Fingers and dropped screws must be kept out of a vertical slide on a benchtop machine. The slide is built on an upright plate, and its tool moves in front of the guard.

From the plate's front face, lower edge and middle:

- The plate is 83 mm wide, 12 mm thick and 339.5 mm high. Both side edges have M4 threads 6 mm behind the front face, at heights 45, 145 and 215.
- A foot plate, down to height −8, closes the bottom only as far as 20 mm forward, and 39 mm at the left corner. Ahead of it the tool's arm and the plate that carries it come down. A separate lid, cut to suit the guard, lies on the plate's top.
- Moving parts inside reach 41 mm forward. The tool's back passes 87 mm forward.
- The tool hangs on an arm 52 mm wide and 10 mm thick, which starts to widen to 60 mm at 79 mm forward. The arm's top is at height 25 when raised, and it travels 100 mm down from there.
- Fitters must be able to take the guard off with the tool in place.

300 a year.

The guard carries no load, so 1.5 mm DC01 sheet is enough, laser cut, brushed, bent and powder coated. Four 45° bends make a channel with bevelled front corners, which stiffen its 347 mm height.

Its front is 77 mm ahead of the plate. That leaves about 34 mm to the moving parts inside and 10 mm to the tool outside, but only 2 mm to where its arm widens. The sides reach back over the plate's edges, where three screws a side hold them.

The tool's arm needs an opening only where it is at the top of its travel; below the guard it is free. So there is no long slot, just a notch at the lower edge, 56 mm wide and 40 mm high. It clears the arm by 2 mm on each side and 7 mm above. Because the notch is open at the bottom, the guard lifts off upward past the arm, with the lid removed first. The two outer bends are made before the inner ones.

The guard does not keep fingers out from below. Ahead of the foot plate its bottom is open, 83 mm wide and about 55 mm deep, and the rising arm passes the notch's edges with only 2 mm to spare, so it can shear a finger. This sheet can't close the gap, as the arm must come down there. So the machine's designer is asked for an interlocked screen round the whole working space, and the machine must not run without it. Inside, the screen is 840 mm wide, 660 mm deep and 900 mm high from the bench, to clear the moving head and its cables. A door that only stops the slide when it is opened would be too slow: it stands about 320 mm ahead of the notch, which a hand at 1.6 m/s crosses in 0.2 s, while the drives are cut 0.3 s after a stop. So the door stays locked until everything inside the screen stands still, as the slide also rests while the head travels. Nothing there can start while the door is open, and work is loaded only then. The screen's roof comes off, as the guard must rise about 350 mm to leave its plate.

The model, in CadQuery:

```python
"""Z cover."""

import cadquery as cq

CLEARANCE = {3: 3.4, 4: 4.5, 5: 5.5, 6: 6.6, 8: 9}
SKIN = 1.5
SEAM = 0.3
PLATE_T = 12
HEAD_HALF, HEAD_FRONT, HEAD_TOP, HEAD_BEVEL, HEAD_NOTCH = 43, -77, 341, 10, (56, 32)
Z_PLATE_H = HEAD_TOP - SKIN
Z_FOOT_T = 8
Z_COVER_SCREWS = [(6, z) for z in (45, 145, 215)]
Z_COVER_H = Z_FOOT_T + Z_PLATE_H - SEAM


def head_outline(rear):
    """The Z cover seen from above, anticlockwise."""
    right = [(HEAD_HALF - HEAD_BEVEL, HEAD_FRONT), (HEAD_HALF, HEAD_FRONT + HEAD_BEVEL), (HEAD_HALF, rear)]
    return [(-x, y) for x, y in right[::-1]] + right


foot = cq.Workplane("XY", origin=(0, 0, -Z_FOOT_T))

# The bends have an inside radius of SKIN
outside = (
    foot.polyline(head_outline(PLATE_T)).close()
    .extrude(Z_COVER_H)
    .edges("|Z and (not >Y)").fillet(2 * SKIN)
)

# The inside runs out past the open rear
inside = (
    foot.polyline(head_outline(PLATE_T + 2 * SKIN)).close()
    .offset2D(-SKIN)
    .extrude(Z_COVER_H)
    .edges("|Z and (not >Y)").fillet(SKIN)
)

notch = (
    foot.center(0, HEAD_FRONT)
    .box(HEAD_NOTCH[0], 10, Z_FOOT_T + HEAD_NOTCH[1], centered=(True, True, False))
)

screws = (
    cq.Workplane("YZ", origin=(-HEAD_HALF, 0, 0))
    .pushPoints(Z_COVER_SCREWS)
    .circle(CLEARANCE[4] / 2)
    .extrude(2 * HEAD_HALF)
)

result = outside.cut(inside).cut(notch).cut(screws)
```
